On a fibre transceiver's wire handle, this part gives the finger something to find and pull in a dark panel, with up to 12.5 N. The wire is 0.8 mm thick; its top bar runs across the module and bends into two legs 6.5 mm either side of the centre, with a centreline bend radius of 0.8 mm. Measured from the bar's centreline, a metal bridge lies 0.95 mm below when the handle is shut, and a dust plug's corner passes at 1.08 mm as it swings. The nose may be 14 mm wide and, to SFF-8432, stand 2.1 mm above the module's body, whose top lies 1.9 mm below the bar's centreline when the handle is shut. The part must not turn or slide on the wire. It works at 0 to 70 °C, and 200,000 are needed a year.

The bridge, at 0.95 mm, sets the largest radius. A round grip 1.8 mm in diameter leaves 0.05 mm there, so a push on the grip soon rests on the bridge and does not bend the wire. It passes the dust plug by 0.18 mm.

The grip misses the height limit: shut, it stands 1.9 + 0.9 = 2.8 mm above the body, 0.7 mm too high. A thinner grip is no cure, as the bare wire already stands 2.3 mm there. Nor is a thinner grip on a lower bar. The bridge's top is 1.9 - 0.95 = 0.95 mm above the body, which leaves 2.1 - 0.95 = 1.15 mm up to the limit. Less the wire's 0.8 mm and 0.05 mm of play, that is 0.3 mm, or 0.15 mm of plastic on each side. PA6 does not reliably fill so thin a sleeve over this length, and a coat as thin would give the finger little more to find than the wire does.

So no useful grip keeps to the height limit, and the lead engineer must choose between the two:

- Keep the grip and give up the 2.1 mm. The module then suits only a panel with 4 mm free above the body, for the grip rises to 3.5 mm as it swings.
- Keep the 2.1 mm and leave the grip off. The wire handle's designer is then asked to shorten its sloping legs by 0.41 mm, which lowers the bar by 0.3 mm; the bare wire stands 2.0 mm and clears the bridge by 0.25 mm. It still rises to about 2.6 mm as it swings, so even that panel must leave 3 mm free in front of the shut bar, and the finger has only the thin wire to find.

The choice must come before the handle and the grip's mould are ordered, as it changes the one or does away with the other. Until then the model below keeps the grip, for the bar at its present height, and misses the limit by 0.7 mm.

It is PA6, moulded over the formed wire, which lies in the mould's parting face. PA6 is tough in a layer only 0.5 mm thick and shrinks onto the wire.

The bar is straight for 11.4 mm between its bends. The grip is 12.4 mm long, so it reaches 0.5 mm into each bend. The curved wire inside its ends keys it against turning and sliding, with no glue or flattened wire. The end edges are rounded by 0.2 mm for the finger.

The model, in CadQuery:

```python
"""Bail grip."""

import cadquery as cq

WIRE_D = 0.8
WIRE_R = 0.8
BAIL_X = 6.5
GRIP_D, GRIP_L = 1.8, 12.4  # it shrinks onto the wire, and reaches into the corners, which key it


def make_bail():
    path = (
        cq.Workplane("XY")
        .moveTo(-BAIL_X, -GRIP_D)
        .lineTo(-BAIL_X, -WIRE_R)
        .tangentArcPoint((WIRE_R, WIRE_R))
        .lineTo(BAIL_X - WIRE_R, 0)
        .tangentArcPoint((WIRE_R, -WIRE_R))
        .lineTo(BAIL_X, -GRIP_D)
    )
    return (
        cq.Workplane("XZ", origin=(-BAIL_X, -GRIP_D, 0))
        .circle(WIRE_D / 2)
        .sweep(path)
    )


grip = (
    cq.Workplane("YZ")
    .circle(GRIP_D / 2)
    .extrude(GRIP_L / 2, both=True)
    .edges("%CIRCLE")
    .fillet(0.2)
    .cut(make_bail())
)

result = grip
```
